Air from a vacuum robot's blower collects in a folded steel box before it reaches the final filter, so any leak at the box's rim lets unfiltered dust out. The open rim, 236 mm wide and 178 long outside, faces a flat steel shelf, and this gasket seals the gap. Four round spacers on the box's screws, 8 mm across, hold that gap at 2 mm; from the centre of the box they stand 132 mm to each side, 66 mm ahead and 69 mm behind. The side walls end in outward flanges 21 mm wide, while the front and rear walls end in bare 1.5 mm edges. The box is lifted over the blower, which hangs from the shelf on three rubber mounts; the front one stands on the centre line, 77 mm ahead of the box's centre, and is 15 mm across, and the blower's ear under it has a round end 16 mm across. The pressure is slight, but the blower shakes the box. The robot needs one, which makes 300 a year.

The spacers set the squeeze: foam 3 mm thick closes to 2 mm, a third of its height, however hard the screws are tightened. Closed cells keep air from seeping through the foam itself, and an adhesive face holds the ring on the rim while the box is lifted into place.

The frame is 278 x 188 outside, with a window of 226 x 165. At the front and rear the bare edges press into the middle of a strip 11.5 mm wide, with 5 mm of foam on either side of the steel. A straight front strip fouls the blower: it reaches in to 82.5 mm from the centre, while the front mount stands out to 84.5 mm and the ear to 85 mm, so the foam catches the ear by 2.5 mm on the way up and then stays jammed against the mount by 2 mm. The window therefore has a round notch there, 18 mm across and centred on the mount; it clears the ear by 1 mm and leaves a strip of 8 mm, 1.5 mm of it inside the steel. At the sides the foam covers the whole flange.

The spacers pass through 8 mm holes in the side strips. Between each hole and the window 15 mm of unbroken foam remains, so the screws lie outside the seal. A steel-rule die cuts outline, window and holes in one stroke.

The model, in build123d:

```python
"""Box gasket."""

from build123d import *

SPACER_D = 8
BOX_GASKET_T = 3
BOX_HALF = 118
BOX_YS = (-68, 110)
BOX_FLANGE = 21
BOX_Y = sum(BOX_YS) / 2
BOX_SCREWS = [(x, y) for x in (-132, 132) for y in (-45, 90)]
PAD_R = 5
BOX_GASKET = [[2 * (BOX_HALF + wider), BOX_YS[1] - BOX_YS[0] + longer] for wider, longer in ((BOX_FLANGE, 10), (-5, -13))]
BOX_SPACERS = [(x, y - BOX_Y) for x, y in BOX_SCREWS]
NOTCH_D, BOX_NOTCHES = 18, [(0, -56 - BOX_Y)]  # clears the blower's front mount and its ear


def frame_gasket(outer, inner, spacers=(), notches=()):
    with BuildPart() as part:
        with BuildSketch():
            RectangleRounded(*outer, PAD_R)
            RectangleRounded(*inner, PAD_R, mode=Mode.SUBTRACT)
            for place in spacers:
                with Locations(place):
                    Circle(SPACER_D / 2, mode=Mode.SUBTRACT)
            for place in notches:
                with Locations(place):
                    Circle(NOTCH_D / 2, mode=Mode.SUBTRACT)
        extrude(amount=BOX_GASKET_T)
    return part.part


result = frame_gasket(*BOX_GASKET, BOX_SPACERS, BOX_NOTCHES)
```
